This piece is the backbone of a robot's upper arm and carries the elbow drive. Take the elbow axis as datum. There it seats a crossed roller bearing of 65 mm outside and 10 wide with a 55 mm seal, 4 wide, 1 mm in front of it, and an 85 mm gear housing with twelve M4 screws on a 75 mm circle. The elbow's hub stands 1 mm proud of the outer face. A head block, 74 mm wide, meets the inner face from 264 to 298 mm above the axis; the shoulder turns 1 mm higher. A driver board, 56 mm high and 80 wide, lies on the inner face, centred 84.5 mm above the axis, on two M3 screws 70 mm apart across the arm, and needs cooling. A cover closes the inner side over the warm motor, with six M3 screws 43 mm to each side, at 32, 127 and 260 mm above the axis. Bending at the head reaches 240 N m in any direction. We need 120 a year.

The bearing sets the thickness: 5 mm for the seal and its gap, 10 for the bearing and 2 for the housing's spigot make 17. A bearing seat and a flat cooling face for the board call for milling, so I take 6061 plate, 114 mm wide, with a round end of 57 mm radius about the elbow.

The head is held by four M6 screws from outside, and 18.5 mm lower by three from inside, so that bending can't pry one row open. Two 6 mm dowels take the shear.

Between head and board a pocket 12 mm deep saves weight and leaves a 5 mm floor, which two columns of vent slots pierce. The weakest section crosses this pocket and two of the cover's screw holes. Bent across its thickness it has a modulus of about 2,320 mm³, so 240 N m gives 103 MPa; the alloy yields at about 240.

CAD program (CadQuery, mm):

```python
"""Upper arm plate, as the arm hangs: z points up from the shoulder's centre. The elbow axis lies along y at z = -370, the outer face at y = -65 and the inner face at y = -48."""

import cadquery as cq

UPPER_ARM = 370
CLEARANCE = {4: 4.5, 6: 6.6}
COUNTERBORE = {3: 6.5, 4: 7.8, 6: 11}
DOWEL_FIT, REAMING = 0.02, 0.2
SEAL_LIP = 5  # of the seat plate, in front of the crossed roller bearing
SPIGOT = 2
NIP = 0.03
BEARING_FIT = 0.01  # k5 on shafts, N7 in housings

# The elbow's drive
OD = 85
PCD = 75
RING_SINK = 4.2
ROLLER_D, ROLLER_W = 65, 10
SEAL_D = ROLLER_D - 10
PLATE = SEAL_LIP + ROLLER_W + SPIGOT

DRIVER_X = 56
EDGE_R = 3
HEEL_ROW = 9.5
TAB_T = 18
TWIST_Z = -72
ARM_R = 57
ARM_HALF = 65
ARM_BACK = PLATE - ARM_HALF
CORNER_R = 20
HEAD_Z = TWIST_Z - TAB_T / 2
HEEL_Z = TWIST_Z - TAB_T - HEEL_ROW
DRIVER_Z = -UPPER_ARM + OD / 2 + 14 + DRIVER_X / 2

plate = (
    cq.Workplane("XZ", origin=(0, ARM_BACK, 0))
    .moveTo(-ARM_R, -UPPER_ARM)
    .lineTo(-ARM_R, TWIST_Z - CORNER_R)
    .tangentArcPoint((-ARM_R + CORNER_R, TWIST_Z), relative=False)
    .lineTo(ARM_R - CORNER_R, TWIST_Z)
    .tangentArcPoint((ARM_R, TWIST_Z - CORNER_R), relative=False)
    .lineTo(ARM_R, -UPPER_ARM)
    .threePointArc((0, -UPPER_ARM - ARM_R), (-ARM_R, -UPPER_ARM))
    .close()
    .extrude(PLATE)
    .faces("<Y")
    .edges()
    .fillet(EDGE_R)
)

# The bearing's seat, the seal's bore and the ring of screws
plate = (
    plate.faces(">Y")
    .workplane(origin=(0, 0, -UPPER_ARM))
    .cboreHole(SEAL_D, ROLLER_D - BEARING_FIT, PLATE - SEAL_LIP - NIP)
    .faces("<Y or >Y")
    .edges(cq.selectors.BoxSelector((-1, -ARM_HALF - 1, -UPPER_ARM - 1), (1, ARM_BACK + 1, -UPPER_ARM + 1)))
    .chamfer(0.5)
)
plate = (
    plate.faces("<Y")
    .workplane(origin=(0, 0, -UPPER_ARM))
    .polarArray(PCD / 2, 0, 360, 12)
    .cboreHole(CLEARANCE[4], COUNTERBORE[4], RING_SINK)
)

# Head screws, heel screws and head dowels
plate = (
    plate.faces("<Y")
    .workplane(origin=(0, 0, 0))
    .pushPoints([(x, HEAD_Z) for x in (-30, -10, 10, 30)])
    .cboreHole(CLEARANCE[6], COUNTERBORE[6], 7)
)
plate = (
    plate.faces(">Y")
    .workplane(origin=(0, 0, 0))
    .pushPoints([(x, HEEL_Z) for x in (-18, 0, 18)])
    .cboreHole(5, 6, 12, 14.5)
)
plate = (
    plate.faces(">Y")
    .workplane(origin=(0, 0, 0))
    .pushPoints([(x, HEAD_Z) for x in (-20, 20)])
    .cboreHole(6 - REAMING, 6 + DOWEL_FIT, 10.5, 12.5)
)

# saves weight
plate = (
    plate.faces(">Y")
    .workplane(origin=(0, 0, -180.5))
    .placeSketch(cq.Sketch().rect(70, 139).vertices().fillet(10))
    .cutBlind(-12)
)

# Vents
plate = (
    plate.faces("<Y")
    .workplane(origin=(0, 0, -135))
    .rarray(26, 7, 2, 6)
    .slot2D(22, 3.5)
    .cutBlind(-6)
)

# Cover screws
plate = (
    plate.faces(">Y")
    .workplane(origin=(0, 0, 0))
    .pushPoints([(x, z) for x in (-43, 43) for z in (-110, -243, -338)])
    .cboreHole(2.5, 3, 8, 9.25)
)

# the board's screws show in these
plate = (
    plate.faces("<Y")
    .workplane(origin=(0, 0, 0))
    .pushPoints([(-35, DRIVER_Z), (35, DRIVER_Z)])
    .cboreHole(3, COUNTERBORE[3], PLATE - 10)
)

result = plate
```
